A link that keeps a robot's load level ends in a fixed pivot on the turret. Design the piece that holds this pivot.

Datum: the lower of two 16 mm dowels in the turret's upright, milled face; x runs backward, z up, in mm.

- The other dowel is at (104, 122). Six M12 threads are at (96, −70), (96, −98), (36, −23), (−18, −44), (28, 30) and (78, 80).
- The pivot's axis is at (231.8, 311.3), square to the face.
- The pivot needs two 30205 taper bearings (52 mm outside, 32.5 long together) and a 30 × 42 × 7 seal toward the link. A 70 mm cap with four M4 screws on a 60 mm circle closes the front.
- The link's face lies 10 mm behind the mounting face.
- The link pushes or pulls with up to 14 kN when the drive leans on a stop, and for an instant with up to 59 kN in a full-speed hit.
- The arm passes in front: stay within 60 mm.
- The turret also stands out in front of the face: a drum 354 mm across, centred at (−192, 86), a stop's pad with a corner at about (23, 70), and below, a cast deck at z = −116.
- The pivot is adjusted once at assembly, then fixed for good.
- 200 a year, indoors.

The pivot hangs well above and behind its screws, so this is a cantilever with a bearing eye. Ductile iron, sand-cast, gives plate and eye in one piece and stands the shock.

The plate is 30 mm thick, with a shallow recess in its front. It narrows toward the eye as the bending falls. At the neck, 94 mm from the pivot and about 60 mm wide, 14 kN gives 14,000 × 94 / (25 × 60² / 6) = 88 MPa in bending, to which the link's offset behind the plate adds some twist. The hardest hit brings some 370 MPa, so it may bend the neck a little.

The plate's lower edge, at z = −112, has a good 4 mm of air over the turret's deck. At z = −115 it would have little more than 1 mm, and two sand castings can be off by more. Nearly 4 mm of iron stays below the lowest counterbore.

The eye is 72 mm across and 42 long, from 7 mm behind the mounting face to 35 in front. That leaves 3 mm of air to the link. Its 52 mm seat takes both bearings from the front, and the seal sits in the 42 mm bore behind.

The M12 holes are 13.5 mm, which allows the adjustment. The dowel holes are reamed together with the turret afterwards. Two M8 threads take screws that draw the bracket off its dowels.

The part in CadQuery (millimetres):

```python
"""Bracket.

X runs backward and Y up, from the robot's origin: the lower dowel lies at (72, 444).
Z = 0 is the mounting face, and +Z points to the front.
The dowel holes are drawn finished, but they are reamed only at assembly.
"""

import math
import cadquery as cq

SHOULDER = (-120, 530)  # the arm's shoulder: x from the turret's axis, and height above the floor
REAR_ARM, REAR_ANGLE = 480, 28  # from the shoulder to this pivot: distance, and angle above +X
STOCK = 3  # left on cast faces that are machined
DRAFT = 1.5
LEAN = math.tan(math.radians(DRAFT))
LEAD_IN = 1  # chamfer at the mouth of every seat
PITCH = {4: 0.7}
CLEARANCE = {12: 13.5}
COUNTERBORE = {12: 20}
TAP_DRILL = {4: 3.3}


def polar(radius, angle, centre=(0, 0)):
    return (centre[0] + radius * math.cos(math.radians(angle)), centre[1] + radius * math.sin(math.radians(angle)))


BRACKET_PIN = polar(REAR_ARM, REAR_ANGLE, SHOULDER)


def turned(profile):
    """A solid of revolution about Z through (diameter, z) corners."""
    return cq.Workplane("XZ").polyline([(d / 2, z) for d, z in profile]).close().revolve(360, (0, 0, 0), (0, 1, 0))


def outline(*corners):
    """A sketch through (x, y, radius) corners; those without a radius stay sharp."""
    points = [c[:2] for c in corners]
    sketch = cq.Sketch().polygon(points + points[:1])
    for c in corners:
        if len(c) > 2:
            sketch = sketch.reset().vertices(cq.selectors.NearestToPointSelector((c[0], c[1], 0))).fillet(c[2])
    return sketch.reset()


def drafted(sketch, half, radius):
    """A sketch drawn out to both sides of its parting, with draft and rounded edges."""
    side = cq.Workplane("XY").placeSketch(sketch).extrude(half, taper=DRAFT).faces(">Z").edges().fillet(radius)
    return side.union(side.mirror("XY"))


PIVOT_GAP = 3
EYE = 42
PIN_D = 30
CAP_PCD = 60
CAP_SPIGOT = 1
SHIM = 0.5  # picked at assembly to set each pair of taper bearings
BEARING_OD, BEARING_WIDTH = 52, 16.25  # 30205
LINK_SEAL = (PIN_D, 42, 7)
BEARING_PRESS = 0.03  # off an outer ring's seat, which is N7
REAR_PLANE = 10

DOWEL = (16, 40)
BRACKET_SCREWS, BRACKET_DOWELS = [(168, 374), (168, 346), (108, 421), (54, 400), (100, 474), (150, 524)], [(72, 444), (176, 566)]
BRACKET_THICKNESS, BRACKET_EYE_D, BRACKET_PANEL = 30, 72, 5
BRACKET_EYE = PIVOT_GAP + EYE - REAR_PLANE  # height of the cap's seat
BRACKET_OUTLINE = [(34, 386, 6), (128, 380, 28), (130, 332, 3), (203, 332, 3), (206, 378, 80), (196, 432, 80), (332, 742), (276, 766), (240, 686, 150), (38, 435, 20)]  # its lower edge keeps 4 mm off the turret's cast deck
BRACKET_RECESS = [(209, 481, 3), (306, 704, 3), (263, 722, 3), (176, 496, 3)]
BRACKET_JACKS = [(126, 421), (88, 418)]  # for the screws that draw it off its dowels
PANEL_HOLES = [(208, 548), (270, 684)]  # the lower one holds it for milling

# Casting
half = (BRACKET_THICKNESS + STOCK) / 2
parting = BRACKET_THICKNESS - half
plate = drafted(outline(*BRACKET_OUTLINE), half, 2).translate((0, 0, parting))

# A pivot's boss with draft from the parting
z0, z1 = BRACKET_EYE - EYE, BRACKET_EYE
eye = turned([
    (0, z0),
    (BRACKET_EYE_D + 1 - 2 * LEAN * (parting - z0), z0),
    (BRACKET_EYE_D + 1, parting),
    (BRACKET_EYE_D + 1 - 2 * LEAN * (z1 - parting), z1),
    (0, z1),
]).translate((*BRACKET_PIN, 0))

recess = drafted(outline(*BRACKET_RECESS), BRACKET_PANEL, 2).translate((0, 0, BRACKET_THICKNESS))

# takes a clamping screw's head
dimple_height = BRACKET_PANEL + STOCK + 1
dimple = turned([
    (0, BRACKET_PANEL),
    (14, BRACKET_PANEL),
    (14 + 2 * dimple_height * math.tan(math.radians(20)), BRACKET_PANEL - dimple_height),
    (0, BRACKET_PANEL - dimple_height),
]).translate((*PANEL_HOLES[0], 0))

bracket = plate.union(eye).cut(recess).cut(dimple)

# Mounting face
land = cq.Workplane("XY", origin=(158, 466, 0)).rect(270, 292).extrude(-2 * STOCK)
bracket = bracket.cut(land)

# Seats of the bearings and the seal
bearing_d, bearing_depth = BEARING_OD - BEARING_PRESS, CAP_SPIGOT + SHIM + 2 * BEARING_WIDTH
seal_d = LINK_SEAL[1]
bore = turned([
    (0, 0),
    (bearing_d + 2 * LEAD_IN, 0),
    (bearing_d, -LEAD_IN),
    (bearing_d, -bearing_depth),
    (seal_d + 2 * LEAD_IN, -bearing_depth),
    (seal_d, -bearing_depth - LEAD_IN),
    (seal_d, -EYE - 0.5),
    (0, -EYE - 0.5),
]).translate((*BRACKET_PIN, BRACKET_EYE))
bracket = bracket.cut(bore)

# Screws, dowels and jacking threads
front = cq.Workplane("XY", origin=(0, 0, BRACKET_THICKNESS))
bracket = (
    bracket
    .copyWorkplane(front).pushPoints(BRACKET_SCREWS).cboreHole(CLEARANCE[12], COUNTERBORE[12], 13)
    .copyWorkplane(front).pushPoints(BRACKET_DOWELS).hole(DOWEL[0])
    .copyWorkplane(front).pushPoints(BRACKET_JACKS).hole(8)
    .copyWorkplane(front).pushPoints(PANEL_HOLES).hole(6)
)

# M4 threads for the cap; blind holes are drilled past their thread
thread_depth = 12
drill_depth = thread_depth + 3 * PITCH[4]
tap = turned([
    (0, 1),
    (4, 1),
    (4, -thread_depth),
    (TAP_DRILL[4], -thread_depth),
    (TAP_DRILL[4], -drill_depth),
    (0, -drill_depth - 0.3 * TAP_DRILL[4]),
]).val()
cap_holes = (
    cq.Workplane("XY", origin=(*BRACKET_PIN, BRACKET_EYE))
    .polarArray(CAP_PCD / 2, 45, 360, 4)
    .eachpoint(lambda loc: tap.moved(loc), True)
)

result = bracket.cut(cap_holes)
```
